Inside a multirotor's sealed switch box, the battery current leaves a contactor by one M8 pole and must divide between two cables; this part carries one cable's share across to a second M8 terminal. The two tapped terminals are level and 32 mm apart, a cable lug with a 20 mm wide palm is screwed down on top at each, and the box's wall is 19 mm beyond the second terminal's centre. Of 415 A in hover, half crosses the gap, and of 1,000 A at the peak, half again for a few seconds; 20 are needed a year.

Half of 415 A is 208 A, and that current sizes the bar. Copper 22 mm wide and 4 mm thick gives 88 mm², or 2.4 A/mm² between the terminals. At a hole 52 mm² remain, still only 4 A/mm². Over the 32 mm gap the loss is about 0.3 W, so a sealed box doesn't mind it.

The width also gives the 20 mm lug palms a full seat. The bar is 54 mm long, which puts 11 mm beyond each hole's centre and leaves 8 mm to the wall.

Both terminals are level, so the bar stays flat, and a laser cuts it complete from 4 mm sheet with no bend. The holes are 9 mm for M8, enough to take up small errors between the terminals. The corners are rounded at 3 mm.

CAD program (CadQuery, mm):

```python
"""Feed link. Its underside lies on z = 0, and x is measured from the middle of the box: the contactor's pole is at -16, the second terminal at -48."""

import cadquery as cq

CLEAR = {3: 3.4, 4: 4.5, 5: 5.5, 6: 6.6, 8: 9}  # ISO 273 medium
POLE_US = (-48, -16, 16, 48)
FEED_US = POLE_US[:2]
LINK_W = 22
LINK_T = 4
holes = FEED_US

bar = (
    cq.Workplane("XY")
    .center((holes[0] + holes[-1]) / 2, 0)
    .rect(holes[-1] - holes[0] + LINK_W, LINK_W)
    .extrude(LINK_T)
    .edges("|Z")
    .fillet(3)
    .cut(
        cq.Workplane("XY")
        .pushPoints([(u, 0) for u in holes])
        .circle(CLEAR[8] / 2)
        .extrude(LINK_T)
    )
)

result = bar
```
